A thumb-operated latch on a pair of pliers must turn with a steady drag and never lock or flop. This rivet is its axle.

What it joins, from outside in:
- a wave washer, 4.2 mm bore, 7 mm across, 0.8 mm high when free, which gives the right drag at 0.5 mm;
- the latch plate, 1.2 mm thick, with a 4.1 mm hole;
- the lever's wall, 1.5 mm thick, with a 2.7 mm hole.

The inner end is closed by a straight punch that comes through a 4.5 mm hole in the opposite wall. Nothing may stand more than 4 mm above the lever's wall outside.

The latch pushes sideways with 42 N. Expect damp hands, and 200,000 tools a year with one rivet each.

Drag depends on the washer's working height, so the rivet sets it by a shoulder and not by how hard the tail is struck. The shoulder is 4 mm across and 0.5 + 1.2 = 1.7 mm long. It seats on the lever's wall and leaves the washer about 0.5 mm, give or take the plate's thickness tolerance.

Below it a 2.6 mm tail passes through the wall and is spread to 3.9 mm across and 0.9 mm high. That size goes with a punch that fits the 4.5 mm access hole.

The domed head is 7 mm across, to cover the washer, and 1.6 mm high, so the rivet stands 3.3 mm above the wall.

The 42 N acts about 0.6 mm above the wall: 25 Nmm on the 2.6 mm tail is only 15 MPa. Cold-headed C10C steel, nickel plated, suits the load and the riveting.

The model, in CadQuery:

```python
"""Latch rivet."""

import cadquery as cq

SHEET = 1.5
LATCH_SHEET = 1.2
WASHER_GAP = 0.5
HEAD_EDGE = 0.4
LATCH_RIVET_HEAD = (7, 1.6)
LATCH_RIVET_D, LATCH_RIVET_TAIL_D = 4, 2.6
LATCH_RIVET_SHANK = [(LATCH_RIVET_D, WASHER_GAP + LATCH_SHEET), (LATCH_RIVET_TAIL_D, SHEET)]  # its shoulder sets the washer's gap
LATCH_RIVET_UPSET = (3.9, 0.9)


def rivet_profile(head, shank):
    """Half section of a rivet: a domed head on z = 0, and the shank's steps below it."""
    radius, height = head[0] / 2, head[1]
    rise = height - HEAD_EDGE
    points, z = [(radius, HEAD_EDGE), (radius, 0)], 0
    for diameter, length in shank:
        points += [(diameter / 2, z), (diameter / 2, z - length)]
        z -= length
    dome = (radius**2 + rise**2) / (2 * rise)
    middle = (radius / 2, height - dome + (dome**2 - (radius / 2) ** 2) ** 0.5)
    return (
        cq.Workplane("XZ")
        .polyline(points + [(0, z), (0, height)])
        .threePointArc(middle, points[0])
        .close()
    )


head = LATCH_RIVET_HEAD
shank = LATCH_RIVET_SHANK
upset = LATCH_RIVET_UPSET

result = (
    rivet_profile(head, shank + [upset])
    .revolve(360, (0, 0, 0), (0, 1, 0))
    .faces("<Z")
    .edges()
    .fillet(upset[1] - HEAD_EDGE)
)
```
